- Leads a torch cable, 16 mm thick, into the middle of a robot's wrist. The cable must not bend tighter than three diameters at its centre.
- The wrist bends about one axis, 38 mm above the guide's seat, through 235°. The cable leans only at right angles to that axis.
- Seat (datum): a milled strip 32 mm wide between two ears, running across the bend axis. In its middle is a 22 mm hole; two M3 threads lie on the strip's centre line, 55 mm apart.
- In the hole, 3 mm below the seat, begins a turning plastic liner of 17.5 mm bore. The cable must not catch its rim.
- Constant rubbing, dust, some heat from the torch; no lubrication.
- 120 a year.

Three diameters at the cable's centre is 48 mm. Less half the cable, the surface it bends over needs a 40 mm radius. The guide is a bell mouth of that radius, opening through 30° and finished with a 5 mm lip. Leaning further, the cable rides on that lip: to be tested. I chose acetal because it slides dry and spares the cable's jacket.

The throat is 17 mm: 0.5 mm a side for the cable, and narrower than the liner's 17.5 mm, whose rim it hides. A spigot, 2.5 mm long, centres the guide in the wrist's hole and stays 0.5 mm off the liner.

It is turned from rod with a 64 mm flange, 4 mm thick, for the two screws. Two flats then bring it to 30 mm wide, to pass between the ears. They cut into the lip, where the wall beside the mouth runs out to a thin edge, but on the sides where the cable never leans.

The part in CadQuery (millimetres):

```python
"""Cable guide."""

import math
import cadquery as cq

LEAD_IN = 0.5
CLEARANCE = {2: 2.4, 3: 3.4, 4: 4.5, 5: 5.5, 6: 6.6, 8: 9, 10: 11, 12: 13.5}


def polar(radius, degrees):
    return radius * math.cos(math.radians(degrees)), radius * math.sin(math.radians(degrees))


THROAT, FLARE_RADIUS, FLARE_ANGLE, FLARE_LIP, LINER_HOLE = 17, 40, 30, 5, 22
CABLE_GUIDE_OUTSIDE, CABLE_GUIDE_FLANGE, CABLE_GUIDE_HALF, CABLE_GUIDE_SPIGOT, CABLE_GUIDE_PITCH = 40, (64, 4), 15, 2.5, 55
FLARE_START, FLARE_CENTRE = (THROAT / 2, 0), (THROAT / 2 + FLARE_RADIUS, 0)
FLARE_MID, FLARE_END, LIP_CENTRE = (
    (FLARE_CENTRE[0] - r, z)
    for r, z in (
        polar(FLARE_RADIUS, FLARE_ANGLE / 2),
        polar(FLARE_RADIUS, FLARE_ANGLE),
        polar(FLARE_RADIUS - FLARE_LIP, FLARE_ANGLE),
    )
)
LIP_END = (LIP_CENTRE[0], LIP_CENTRE[1] + FLARE_LIP)
lip_x, lip_z = polar(FLARE_LIP, (FLARE_ANGLE + 90) / 2)
LIP_MID = (LIP_CENTRE[0] - lip_x, LIP_CENTRE[1] + lip_z)

spigot = LINER_HOLE / 2 - 0.05
flange, thickness = CABLE_GUIDE_FLANGE[0] / 2, CABLE_GUIDE_FLANGE[1]
outside = CABLE_GUIDE_OUTSIDE / 2

# half section, with a chamfer on each square outside corner
CABLE_GUIDE = [
    (THROAT / 2, -CABLE_GUIDE_SPIGOT + LEAD_IN),
    (THROAT / 2 + LEAD_IN, -CABLE_GUIDE_SPIGOT),
    (spigot - LEAD_IN, -CABLE_GUIDE_SPIGOT),
    (spigot, -CABLE_GUIDE_SPIGOT + LEAD_IN),
    (spigot, 0),
    (flange - LEAD_IN, 0),
    (flange, LEAD_IN),
    (flange, thickness - LEAD_IN),
    (flange - LEAD_IN, thickness),
    (outside, thickness),
    (outside, LIP_END[1] - LEAD_IN),
    (outside - LEAD_IN, LIP_END[1]),
    LIP_END,
]

guide = (
    cq.Workplane("XZ")
    .polyline([FLARE_START] + CABLE_GUIDE)
    .threePointArc(LIP_MID, FLARE_END)
    .threePointArc(FLARE_MID, FLARE_START)
    .close()
    .revolve(360, (0, 0), (0, 1))
)

# flats, to pass between the wrist's ears
guide = guide.intersect(cq.Workplane("XY").box(2 * CABLE_GUIDE_HALF, 100, 100))

# clearance holes for the M3 screws
guide = guide.cut(
    cq.Workplane("XY")
    .pushPoints([(0, CABLE_GUIDE_PITCH / 2), (0, -CABLE_GUIDE_PITCH / 2)])
    .circle(CLEARANCE[3] / 2)
    .extrude(thickness)
)

result = guide
```
